- Holds the outer ring of a servo motor's front bearing in its flange, from the inside of the motor.
- Datum: the bearing's inward face, z = 0, on the shaft axis.
- Bearing: 62 mm outside; everything within 40 mm turns.
- The flange's face lies 0.15 mm below the bearing's, so the ring is what gets clamped.
- Four M4 screws come through the flange from outside, on a 73 mm circle at 45°. Their tips end 4.5 mm past the datum, and no tool reaches the inside.
- Room: 87 mm across and 6 mm deep, before the potted winding.
- It goes over a 37 mm shaft collar before the bearing is pressed on.
- Push on the shaft: 150 N toward the inside.
- 6,000 a year, indoors, behind seals.

No tool reaches the inside once the flange is on, so the ring itself carries the threads and no loose nuts are needed.

It is a flat ring in S235, 4 mm thick, cut in one press stroke, then drilled, tapped and zinc plated. The thickness gives each M4 screw 5.7 turns of thread, while the push is only 150 / 4 = 38 N a screw. It also leaves 2 mm to the winding.

The 53 mm bore overlaps the bearing's outer ring by 4.5 mm all round and clears the turning parts by 6.5 mm. The outside is 84 mm, which leaves 3.5 mm of steel beyond each thread and 1.5 mm to the resin.

Thread mouths are chamfered on the flange side, where the screws enter blind.

The part in CadQuery (millimetres):

```python
"""Bearing retainer. Here z = 0 is its face toward the winding; the datum, the bearing's inward face, lies at z = 4."""

import cadquery as cq

RETAINER_D, RETAINER_BORE, RETAINER_T, RETAINER_PCD = 84, 53, 4, 73

retainer = (
    cq.Workplane("XY")
    .circle(RETAINER_D / 2)
    .circle(RETAINER_BORE / 2)
    .extrude(RETAINER_T)
)

# M4 tapped holes, each with its mouth chamfered
retainer = (
    retainer.faces(">Z")
    .workplane(origin=(0, 0, RETAINER_T))
    .polarArray(RETAINER_PCD / 2, 45, 360, 4)
    .cskHole(4, 4 + 2 * 0.25, 90)
)

result = retainer
```
